Middle section of a waterproof steering servo's housing, between two covers. Origin under the body's centre, x lengthwise, z up from the foot.

- Bottom cover's face at z 3.2; top cover's rim at z 25, not to be touched.
- Must pass a 41 x 20.5 mm opening.
- Motor Ø17, axis x -10.05, z 5.2 to 23.2, shedding 1.6 W.
- Gear deck, 37.74 x 17.74 mm, underside z 24.48; its Ø2.04 x 2.5 dowels press in at (-3, ±7.5). Its Ø6.2 boss at x -0.75 reaches z 23.23.
- A 0.7 mm O-ring round the deck, squeezed to 0.52 under the rim.
- Another round the bottom cover's 37.92 x 17.92 mm spigot, squeezed outward to 0.52, z 3.4 to 4.3.
- Four 1.7 mm screws pass at (±17.3, ±7.3), 150 N each.
- Circuit board, 17 mm wide, pressed up to z 11.
- Lead grommet, 6.1 x 2.9 mm, squeezed into a 5.8 x 2.6 mm window, +x end, z 6.2.
- 100,000 a year.

The motor's heat asks for metal, and nearly everything inside runs straight along z, so I extrude the case in 6063, saw it and mill the ends. Walls are 1.3 mm. The cradle is extruded at 16.5 mm and bored to 17.06, for a close fit on the can.

The screw ports are 2 mm wide and open inward through slits, because a closed hole that small would need a fragile core in the die.

A pocket milled up to z 11 leaves the cradle's wall and the port bosses as shoulders for the board. At the top, a rebate with its floor at z 24.48 takes deck and ring; the lip outside it is only 0.28 mm. At the bottom, a rebate 18.96 mm wide squeezes the second ring to 0.52. A 20 degree lead-in, 0.5 mm long, lets that ring slide in without being cut. A local slot clears the deck's boss.

CAD program (OpenSCAD, mm):

```openscad
// Middle case.

$fn = 96;
eps = 0.01;

length = 40;
width = 20;
corner_r = 0.6;
case_z = 3.2;
seam_z = 25;
lead_in = 0.2;
nylon_press = 0.04;  // interference of fits in mouldings
screw_x = 17.3;
screw_y = 7.3;
screw_port = 2;
stages = [[0.3, 10, 52], [0.3, 12, 48], [0.4, 10, 35], [0.5, 10, 33]];  // module, pinion, wheel
centres = [for (s = stages) s[0] * (s[1] + s[2]) / 2];
output_x = 10;
centre_x = output_x - centres[3];
motor_x = centre_x - centres[0];
seal_cord = 0.7;
gland = 0.52;
room_w = 17.7;
deck_r = room_w / 2 + nylon_press / 2 - screw_y;  // deck, rings, spigot and rebates are all rounded about the screws
seal_r = deck_r + seal_cord / 2;
lower_rebate_r = seal_r + gland / 2;
upper_rebate_r = 2.42;
lower_rebate_depth = 1.1;
seal_lead_angle = 20;
mouth_lead = 0.5;
seal_lead_slope = tan(seal_lead_angle);
seam_gap = 0.1;  // the top cover stands on the deck and clamps it, and stays clear of the case's lip
case_top = seam_z - seam_gap;
case_wall = 1.3;
cradle_r = 9.75;
cradle_raw_d = 16.5;
port_r = 2.1;
port_slit = 1.2;
web_r = 3;
pocket_r = 1.6;
crown_d = 6;  // room for the deck's boss
crown_slot = 1;
crown_z = 23;
peg_d = 2;
peg_hole_depth = 3.5;
peg_places = [[-3, 7.5], [-3, -7.5]];
window = [5.8, 2.6];  // way out for the lead, above the seam ring
lead_z = 6.2;
deck_z = seam_z - gland;
motor_d = 17;
cradle_d = motor_d + 0.06;
cradle_z = 4.8;
board_z = 10;
board_t = 1;
board_top = board_z + board_t;

module rounded_rectangle(l, w, r) {
    offset(r = r) square([l - 2 * r, w - 2 * r], center = true);
}

// Rounds the outer corners of a profile.
module round_corners(r) {
    offset(r = r) offset(delta = -r) children();
}

// The block whose outline runs at r1 (below) to r2 (above) round the four case screws.
module round_the_screws(h, r1, r2) {
    hull()
        for (i = [1, -1], j = [1, -1])
            translate([i * screw_x, j * screw_y, 0])
                cylinder(h = h, r1 = r1, r2 = r2);
}

// The room for the board, between the cradle's web and the screw ports.
module room() {
    round_corners(0.5)
        difference() {
            round_corners(web_r)
                difference() {
                    translate([motor_x, case_wall - width / 2])
                        square([length / 2 - case_wall - motor_x, width - 2 * case_wall]);
                    translate([motor_x, 0]) circle(r = cradle_r);
                }
            for (side = [1, -1])
                translate([screw_x + port_r, side * (screw_y + port_r)])
                    rounded_rectangle(4 * port_r, 4 * port_r, port_r);
        }
}

// The extruded profile: a cradle for the motor, a room for the board and four open screw ports.
module case_section() {
    difference() {
        rounded_rectangle(length, width, corner_r);
        room();
        translate([motor_x, 0]) circle(d = cradle_raw_d);
        for (i = [1, -1], j = [1, -1])
            translate([i * screw_x, j * screw_y])
                rotate(atan2(-j, -i)) {
                    circle(d = screw_port);
                    translate([0, -port_slit / 2]) square([port_r + 0.5, port_slit]);
                }
    }
}

difference() {
    translate([0, 0, case_z])
        linear_extrude(height = case_top - case_z) case_section();

    translate([motor_x, 0, cradle_z])
        cylinder(h = case_top - cradle_z + eps, d = cradle_d);

    // Upper end: the rebate on whose floor deck and ring lie, and the holes for the deck's dowels
    translate([0, 0, deck_z])
        round_the_screws(gland, upper_rebate_r, upper_rebate_r);
    translate([centre_x, 0, crown_z])
        linear_extrude(height = case_top - crown_z + eps)
            hull()
                for (side = [1, -1])
                    translate([0, side * crown_slot / 2]) circle(d = crown_d);
    for (p = peg_places)
        translate([p[0], p[1], deck_z]) {
            translate([0, 0, -peg_hole_depth])
                cylinder(h = peg_hole_depth + eps, d = peg_d);
            translate([0, 0, -lead_in])
                cylinder(h = lead_in + eps, r1 = peg_d / 2, r2 = peg_d / 2 + lead_in + eps);
        }

    // Lower end: the wall that the ring seals on, its lead-in, whose edges are rounded by tumbling, and the board's pocket
    translate([0, 0, case_z - eps]) {
        round_the_screws(lower_rebate_depth + eps, lower_rebate_r, lower_rebate_r);
        round_the_screws(mouth_lead + eps, lower_rebate_r + (mouth_lead + eps) * seal_lead_slope, lower_rebate_r);
        linear_extrude(height = board_top - case_z + eps)
            rounded_rectangle(length - 2 * case_wall, width - 2 * case_wall, pocket_r);
    }
    translate([length / 2 - 2 * case_wall, 0, lead_z])
        rotate([90, 0, 90])
            linear_extrude(height = 2 * case_wall + eps)
                hull()
                    for (side = [1, -1])
                        translate([side * (window[0] - window[1]) / 2, 0]) circle(d = window[1]);
}
```
